Design the piece that joins a robot's last joint drive to its tools. Datum: the drive's output face, plus toward the tool, mm.
- Drive output: 64.9 across; eight M3 threads on a 52.5 circle, from 22.5°; a 3 mm pin at 0°, 19 from the axis, standing out 4.8.
- Fixed drive housing: 88 across, its screw heads reaching to −7. It must be covered down to −30.
- There a steel ring is to be attached: 104 across, with a counterbore 92.4 × 1.5 and eight M2.5 threads on a 98 circle, from 0°. Its screws must be reachable from the tool's side.
- Tool side: ISO 9409-1-50-7-M6, face at +8, dowel hole at 0°. A contact socket, 16 across with an 18 collar, sits flush in the bore's floor, 6 deep.
- A 2.5 mm gauge pin sets zero from the side.
- Load: 14 kg, peaks of 40 N m. 200 a year.

Everything here is round about one axis, so I turn it from 6061 bar, then drill the tool face and mill the pockets in one set-up.

The load passes through an 8 mm web between drive and tool. Eight M3 screws clamp it; at about 3.5 kN each they hold 8 × 3,500 × 0.15 × 0.026 = 109 N m by friction, against 40. Their heads sink 3.3 mm, just under the tool face. Set halfway between the M6 threads, they leave 4 mm of metal.

Below the web a skirt, 104 outside and 90 inside, clears the fixed housing by 1 mm. Eight side pockets, open toward the tool, give the ring's screws a seat 15 mm above the ring. Behind each pocket the wall is only 1.5 mm for 9 mm of height. I accept that, since the skirt carries only the ring. The gauge gets a 2.5 mm hole, 4 deep.

The model, in FreeCAD:

```python
"""Flange body. z = 0 lies 37 mm below the drive's output face, the brief's datum; plus is toward the tool in both."""

import FreeCAD as App
import Part
from FreeCAD import Vector

FLANGE_FACE = 45  # the tool's face, 8 mm above the drive's output face
GAP = 1  # between two links
SLIP = 0.06
FLOAT = 0.02
PIN_FIT = 0.02  # a dowel's hole is so much under size where it is pressed in, and over size where it slides in
EDGE = 0.3
CLEAR = {2: 2.4, 2.5: 2.9, 3: 3.4, 4: 4.5, 5: 5.5, 6: 6.6}
COUNTERBORE = {2: 4.2, 2.5: 5, 3: 6, 4: 7.5, 5: 9}
ROLLER_W = 8  # section of the slim crossed roller bearings
SHOULDER = 2.5  # against one ring of them
CLAMP_T = 2.5


class SMALL:
    """One size of cartridge, with the diameters and levels that follow from its bought parts."""
    pitch_d, cup = 43.2, 21.5
    roller_d, flange_d, mount_screw = 60, 88, (2.5, 20)
    sensor_t, flange_t, out_screws = 6, 6, 8
    link_screw, link_grip, dowel, dowel_r = (3, 10), 4.7, (3, 10), 19
    out_d, cup_room = roller_d + 2 * SHOULDER, round(pitch_d) + 2
    out_pcd = (cup_room + roller_d) / 2
    race = cup - ROLLER_W
    seat = race - SHOULDER - 3
    sensor_top = cup + sensor_t
    out = sensor_top + flange_t
    clamp_top = cup + CLAMP_T


FLANGE_SPIGOT = 12.5
FLANGE_D, RING_H, FLANGE_END, RING_PCD, RING_SCREW = 104, 7, 41, 98, (2.5, 20)
RECESS_W, RECESS_FLOOR, RECESS_BACK, RECESS_R, RECESSES = 15, 22, 46.5, 3.5, 8
MARK_HOLE, MARK_AT = (2.5, 4), 27  # for the mastering gauge
ISO_PCD, ISO_SPIGOT, ISO_BORE, ISO_THREAD, ISO_DOWEL = 50, 63, (31.5, 6), 6, (6, 12)  # ISO 9409-1-50-7-M6: spigot h8, bore H7 and its free depth
TOOL_SOCKET = (16, 18, 1)
UP = Vector(0, 0, 1)
DOWN = Vector(0, 0, -1)


def evenly(count, start=0):
    return [start + 360 * k / count for k in range(count)]


def circle_of(pcd, turns, z):
    return [App.Rotation(UP, turn).multVec(Vector(pcd / 2, 0, z)) for turn in turns]


def drill(d, depth, places, way=DOWN, proud=0.1):
    """Cutters for holes that run along way from their mouths; proud reaches past a mouth that isn't flat."""
    return [Part.makeCylinder(d / 2, depth + proud, place - way * proud, way) for place in places]


def broken(points, size):
    """A closed, counterclockwise (r, z) outline with its outside square corners chamfered."""
    out = []
    for before, here, after in zip(points[-1:] + points, points, points[1:] + points[:1]):
        a, b = (before - here).normalize(), (after - here).normalize()
        if b.cross(a).y < 0:
            out += [here + a * size, here + b * size]
        else:
            out.append(here)
    return out


def steps(*corners):
    """An (r, z) outline of square steps from (diameter, z) pairs: each diameter runs from the z before it to its own."""
    return [Vector(d / 2, 0, z) for (_, start), (d, end) in zip(corners[-1:] + corners, corners) for z in (start, end)]


def turn(points):
    """Revolves an (r, z) outline about z."""
    outline = Part.Face(Part.makePolygon(points + points[:1]))
    return outline.revolve(Vector(0, 0, 0), UP, 360)


FLANGE_ROOM = SMALL.flange_d + 2
# From the end face of the adapter on the cartridge's output down to the output flange
FLANGE_WEB = SMALL.out - SMALL.seat + FLANGE_SPIGOT - GAP
# How deep the adapter is bored to clear the heads of the cartridge's mounting screws
HEAD_ROOM = FLANGE_WEB - SMALL.out + SMALL.clamp_top + SMALL.mount_screw[0] + 1


def flange_body_outline():
    return broken(steps((FLANGE_ROOM + 2.4 - SLIP, RING_H), (FLANGE_D, FLANGE_END), (ISO_SPIGOT - FLOAT, FLANGE_FACE),
                        (ISO_BORE[0], FLANGE_FACE - ISO_BORE[1]), (TOOL_SOCKET[0], FLANGE_WEB),
                        (SMALL.out_d, HEAD_ROOM), (FLANGE_ROOM, RING_H - 1.2)), EDGE)


def flange_recesses():
    recess = Part.makeBox(RECESS_W, RECESS_W, FLANGE_FACE, Vector(RECESS_BACK, -RECESS_W / 2, RECESS_FLOOR))
    recess = recess.makeFillet(RECESS_R, [e for e in recess.Edges if e.BoundBox.ZLength > RECESS_W])
    return [recess.rotated(Vector(0, 0, 0), UP, angle) for angle in evenly(RECESSES)]


def flange_link_places():
    return circle_of(SMALL.out_pcd, evenly(SMALL.out_screws, 180 / SMALL.out_screws), FLANGE_FACE)


def flange_body_holes():
    web, d = FLANGE_FACE - FLANGE_WEB, SMALL.link_screw[0]
    mark_turn = 180 / RECESSES
    inward = App.Rotation(UP, mark_turn).multVec(Vector(-1, 0, 0))
    return (drill(COUNTERBORE[d], web - SMALL.link_grip, flange_link_places())
            + drill(CLEAR[d], web, flange_link_places())
            + drill(ISO_THREAD, web, circle_of(ISO_PCD, evenly(8)[1:], FLANGE_FACE))
            + drill(ISO_DOWEL[0], web, [Vector(ISO_PCD / 2, 0, FLANGE_FACE)])
            + drill(SMALL.dowel[0] + PIN_FIT, web, [Vector(SMALL.dowel_r, 0, FLANGE_FACE)])
            + drill(CLEAR[RING_SCREW[0]], RECESS_FLOOR - RING_H, circle_of(RING_PCD, evenly(RECESSES), RING_H), UP)
            + drill(*MARK_HOLE, circle_of(FLANGE_D, [mark_turn], MARK_AT), inward))


body = turn(flange_body_outline())
body = body.cut(flange_recesses())
body = body.cut(flange_body_holes())

result = body.removeSplitter()
Part.show(result)
```
